Rudder hinge, small model boat: design the pin. It stands upright through two brass ears and the block that turns between them.

Measured down from the upper ear's top face, the lower ear ends at 25.0 mm. Each ear is 1.2 mm thick. Ears and block are all reamed to 4.00 mm. The rudder's front edge passes 5.5 mm behind the axis, and there is 5 mm free below the lower ear; above there is plenty.

The rudder swings 28° each way. A knock pushes it aft with 110 N, acting 22 mm below the hinge's middle. The owner must be able to take the pin out upwards, with the rudder in place. It lives in fresh water. Quantity: one a year.

The lower ear takes the most: half of the 110 N, plus 110 × 22 / 23.8 from the lever, or 157 N in all. On a 3.97 mm pin that is 13 MPa in shear, so strength does not decide. Corrosion and a smooth fit do, and stainless 303 turns well and gives both.

The 3.97 mm diameter leaves 0.03 mm in the bores, which keeps rudder shake small. A head 6 mm across and 1.5 mm high rests on the upper ear and clears the rudder's edge by 2.5 mm.

Below, a groove 3.2 mm in diameter takes an E-clip. It starts 25.5 mm under the head, which gives 0.5 mm of end play. With the clip off, the pin lifts straight out. The shank is 27.5 mm long, so it stands 2.5 mm below the ear, and its tip is chamfered 0.3 mm to find the bores.

The part in CadQuery (millimetres):

```python
"""Hinge pin."""

import cadquery as cq

BRACKET_T = 1.21
BLOCK_H = 22
BLOCK_PLAY = 0.3
BRACKET_GAP = BLOCK_H + 2 * BLOCK_PLAY
BRACKET_H = BRACKET_GAP + 2 * BRACKET_T
PIN_D = 3.97
PIN_HEAD_D = 6
PIN_HEAD_H = 1.5
PIN_L = 27.5
CLIP_D = 3.2
CLIP_T = 0.6
PIN_GRIP = BRACKET_H + 0.5

clip_groove = (
    cq.Workplane("XY")
    .workplane(offset=-PIN_GRIP)
    .circle(PIN_D)
    .circle(CLIP_D / 2)
    .extrude(-CLIP_T - 0.05)
)

pin = (
    cq.Workplane("XY")
    .circle(PIN_D / 2)
    .extrude(-PIN_L)
    .faces("<Z")
    .edges()
    .chamfer(0.3)
    .union(cq.Workplane("XY").circle(PIN_HEAD_D / 2).extrude(PIN_HEAD_H))
    .cut(clip_groove)
)

result = pin
```
